Mooring lines on a small harbour boat are belayed round a 35 mm stainless post, and need a crosspiece to stop them slipping off. The post has a 14 mm hole straight through it, 84 mm above its foot, and the crosspiece is fixed there with equal arms.

A line can pull with 500 N in any direction, at worst at the very end of an arm. Each arm should give a 12 mm rope at least two turns' width. Wet hands and ropes run over it all day in salt air, and customers look at it. 48 a year.

Two turns of 12 mm rope need 24 mm of arm. I make the bar 100 mm long, so it stands out 32.5 mm on each side of the 35 mm post.

The worst pull, 500 N at the tip, bends it with 16 N m where it enters the post. At 13.8 mm diameter that is 63 MPa, well under the 205 MPa or so at which 316 stainless yields. 316 also suits the salt air, and matches the post for welding.

The diameter is 0.2 mm under the hole's, so the bar slides in by hand and is centred before it is welded. It is turned from bar, with a 2 mm chamfer at both ends so that ropes and hands don't catch. Bar and post are polished together after welding, which also cleans up the weld.

CAD program (build123d, mm):

```python
"""Bollard bar."""

import math
from build123d import *

BAR_D = 14
BAR_L = 100


def rounded(corners, inset=0):
    """A face through corners (x, y) or (x, y, radius), drawn in by inset all round."""
    spots = [Vector(c[0], c[1]) for c in corners]
    hand = math.copysign(1, sum(a.cross(b).Z for a, b in zip(spots, spots[1:] + spots[:1])))
    stops = []
    for k, corner in enumerate(corners):
        come, go = (spots[k] - spots[k - 1]).normalized(), (spots[(k + 1) % len(spots)] - spots[k]).normalized()
        turn = math.atan2(come.cross(go).Z, come.dot(go))
        left = Vector(-(come + go).Y, (come + go).X).normalized()
        at = spots[k] + left * (hand * inset / math.cos(turn / 2))
        radius = corner[2] - inset * hand * math.copysign(1, turn) if len(corner) > 2 and corner[2] else 0
        leg = radius * math.tan(abs(turn) / 2)
        stops.append((at - come * leg, at + left * math.copysign(radius / math.cos(turn / 2) - radius, turn), at + go * leg) if radius > 0 else (at,))
    edges = []
    for here, then in zip(stops, stops[1:] + stops[:1]):
        edges += [Edge.make_three_point_arc(*here)] if len(here) > 1 else []
        edges += [Edge.make_line(here[-1], then[0])] if (here[-1] - then[0]).length > 1e-5 else []
    face = Face(Wire(edges))
    return face if face.normal_at().Z > 0 else -face


def turn(profile):
    revolve(Plane.XZ * rounded(profile), Axis.Z)


def bar_profile(diameter, length, bore=0, edge=0.5):
    """A bar or sleeve with its edges broken."""
    r, inner = diameter / 2, bore / 2
    outside = [(r - edge, 0), (r, edge), (r, length - edge), (r - edge, length)]
    return outside + ([(inner + edge, length), (inner, length - edge), (inner, edge), (inner + edge, 0)] if bore else [(0, length), (0, 0)])


CROSS_BAR = bar_profile(BAR_D - 0.2, BAR_L, edge=2)

with BuildPart() as bar:
    turn(CROSS_BAR)

result = bar.part
```
